Behind the front grille of a bench-top chiller, an upright partition must send 400 m³/h of air through the condenser and not round it. In mm from the bench under the middle of the cabinet's front (x right, y rearward, z up), its front face at y 32 meets the side panels at x ±114, z 58, 250 and 345, and the bezel's posts at x -103 and 70, z 410 and 448; behind it are the base at x ±65, z 35, and the condenser, joined at x -102 and 92, z 70, 200 and 330, with fins from x -89 to 79 and z 51 to 371. The grille brings two 7 mm pins at x ±114, z 211, and is held by three 12 N magnets at x ±70, z 382 and x 0, z 35; a 9 mm sight tube crosses at (98.5, 403) to a clip at (85, 443), wires reach a control board centred on (-40, 433), and 1,500 are needed a year.

This is a flat sheet of 1.2 mm DC01 steel, punched and powder coated. It needs no folds: base, condenser, side panels and bezel hold it at 18 points.

The air opening is 170 × 316 mm. It is about 1 mm wider than the fins at each side and stops 2 mm inside them at top and bottom, so little air is led over or under them. The air goes through at 0.111 m³/s / 0.0537 m² = 2.1 m/s.

The grille's 7 mm pins enter 8 mm holes, which carry the grille yet let it pull straight off. Three 7.1 mm holes take pressed-in standoffs for the magnets. Six pressed-in nuts take the side panels' screws, which are driven from the front.

Above the air opening, a 100 × 40 mm window gives access to the control board's plugs, and one of 36 × 35 mm to the sight tube's clip. The tube passes a 12 mm hole, which leaves room for a grommet round it.

CAD program (CadQuery, mm):

```python
"""Bulkhead."""

import cadquery as cq

BOTH = (-1, 1)
FLOOR = 22
T = 1.2  # sheet
CLEAR_M4 = 4.5
NUT_HOLE = 5.4
POST_HOLE = 7.1
BULKHEAD_Y = 32
SEAM_Z = 460
AIR_Z = 211
STUD_X = 114
GUIDE_D = 7
LEVEL = (98.5, 426.5)
FIN_PITCH = 2
FINS = 85
COIL_X = -5
COIL_W = FINS * FIN_PITCH

# Hole places as (x, z)
GRILLE_PINS = [(s * STUD_X, AIR_Z) for s in BOTH]
MAGNETS = [(s * 70, 382) for s in BOTH] + [(0, 35)]
BULKHEAD_SCREWS = [(s * 65, 35) for s in BOTH]
COIL_SCREW_X = [COIL_X + s * (COIL_W / 2 + 12) for s in BOTH]
COIL_FRONT = [(x, z) for z in (70, 200, 330) for x in COIL_SCREW_X]
SIDE_FRONT = [(s * STUD_X, z) for s in BOTH for z in (58, 250, 345)]
BEZEL_X = (-103, 70)
BEZEL_POSTS = [(x, z) for x in BEZEL_X for z in (410, 448)]
SIGHT_HOLE = (LEVEL[0], 403)

bulkhead = (
    cq.Workplane("XZ", origin=(0, BULKHEAD_Y, 0))
    .moveTo(0, (FLOOR + SEAM_Z - 3) / 2)
    .rect(241, SEAM_Z - 3 - FLOOR)
    .extrude(-T)
    .moveTo(COIL_X, 211).rect(COIL_W, 316).cutThruAll()  # air
    .moveTo(-40, 420).rect(100, 40).cutThruAll()  # plugs of the control board
    .moveTo(95, 433.5).rect(36, 35).cutThruAll()  # the sight tube's clip
    .pushPoints(SIDE_FRONT).hole(NUT_HOLE)
    .pushPoints(MAGNETS).hole(POST_HOLE)
    .pushPoints(BULKHEAD_SCREWS + COIL_FRONT + BEZEL_POSTS).hole(CLEAR_M4)
    .pushPoints(GRILLE_PINS).hole(GUIDE_D + 1)
    .pushPoints([SIGHT_HOLE]).hole(12)
)

result = bulkhead
```
